A plastic control panel sits in a cut-out of a 1 mm steel cover, its rim in front. This part holds it from behind, without a hole in the cover.
- Panel: a round boss, 6 across, with a blind bore of about 2.3, points to the rear. Datum: the boss's axis and its end face.
- Cover: its rear face begins 3.3 to the side of the axis, 5.9 in front of the boss's end. At 17 to the side the distance is 4.9.
- It should press the cover against the panel's rim with about 10 N, and keep doing so despite small differences in thickness.
- A circuit board lies 4 behind the boss's end; fixings included, stay in front of it.
- At the upper two bosses a display on that board reaches past the level of the boss's end. Its corner is 5.75 from the axis toward the panel's middle, and 6.25 below it.
- Up to about 60 °C, dry.
- Four per panel; 4,800 a year.

A rigid hook would rattle or strain the boss as thicknesses vary, so this is a leaf spring. It lies flat on the boss, bends up 7 mm from the axis and meets the cover's rear 17 mm out, where the leaf has risen 4.9.

The strip is 0.5 thick and 14 wide. A 2.9 tapping screw passes through a 3.2 hole into the bore. From the edge of its head to the tip is 14.5, so 10 N bends the leaf with 145 N·mm; on 0.58 mm³ that is 250 MPa. Soft sheet could take a set at that, spring steel doesn't.

The tip gives roughly 0.35 mm under this force. Bent only to the shape in which it sits, the leaf would touch the cover and not press at all. So it is made, and drawn here, with 4° more bend, which puts its free tip 0.7 mm higher: 2° for the leaf's own give, the rest for that of the plastic boss and for differences in thickness. On a boss that didn't give at all it would press with 20 N, at 500 MPa, which spring steel still bears.

Strip and screw head together take 2.9 of the 4 mm in front of the board. The tail ends 0.75 mm short of the display and would touch it if the leaf turned by 6°, so hold the leaf straight while driving the screw. Laser cutting and a single bend suit so small a part; the bend has an inside radius of 2, four times the thickness, so that it doesn't crack.

The part in FreeCAD (millimetres):

```python
"""Bezel clamp."""

import math
import FreeCAD as App
import Part
from FreeCAD import Vector

COVER_T = 1
BOW_R = 770
PLATE_PLAY = 0.5
CUTOUT_W = 98
BOSS_D = 6
CLAMP_X = (CUTOUT_W - BOSS_D - PLATE_PLAY) / 2  # from the panel's middle to the boss's axis; the bosses locate the panel in the cut-out
CLAMP_Z, CLAMP_TIP_X, CLAMP_KNEE, CLAMP_TAIL, CLAMP_W, CLAMP_T = -8.5, 63, 7, 5, 14, 0.5
CLAMP_FREE = 4  # degrees that the leaf is bent further than it sits, so that it presses
CLOSE_FIT = {3: 3.2, 4: 4.3}


def sag(x):
    """How far the bowed cover has fallen back at x from the panel's middle."""
    return BOW_R - math.sqrt(BOW_R**2 - x**2)


def bent_strip(tip, knee, tail, t, radius):
    """Section of sheet bent to the right. One face runs through the points and the metal lies to their left."""
    a = (knee - tip).normalize()
    b = (tail - knee).normalize()
    left_a = Vector(-a.z, 0, a.x)
    left_b = Vector(-b.z, 0, b.x)
    near = [tip, knee, tail]
    far = [tip + left_a * t, knee + (left_a + left_b) * (t / (1 + a.dot(b))), tail + left_b * t]
    half = a.getAngle(b) / 2
    inward = (b - a).normalize()

    edges = []
    for (start, corner, end), across, r in ((near, far[2], radius), (far[::-1], near[0], radius + t)):
        p = corner + (start - corner).normalize() * (r * math.tan(half))
        q = corner + (end - corner).normalize() * (r * math.tan(half))
        middle = corner + inward * (r / math.cos(half) - r)
        edges += [
            Part.LineSegment(start, p).toShape(),
            Part.Arc(p, middle, q).toShape(),
            Part.LineSegment(q, end).toShape(),
            Part.LineSegment(end, across).toShape(),
        ]
    return Part.Face(Part.Wire(edges))


knee = Vector(CLAMP_KNEE, 0, 0)
seated_tip = Vector(CLAMP_TIP_X - CLAMP_X, 0, -CLAMP_Z - COVER_T - sag(CLAMP_TIP_X))  # on the cover's rear
tip = knee + App.Rotation(Vector(0, 1, 0), -CLAMP_FREE).multVec(seated_tip - knee)
section = bent_strip(tip, knee, Vector(-CLAMP_TAIL, 0, 0), CLAMP_T, 4 * CLAMP_T)
clamp = section.translated(Vector(0, -CLAMP_W / 2, 0)).extrude(Vector(0, CLAMP_W, 0))
clamp = clamp.cut(Part.makeCylinder(CLOSE_FIT[3] / 2, 3 * CLAMP_T, Vector(0, 0, -2 * CLAMP_T)))

result = clamp
Part.show(result)
```
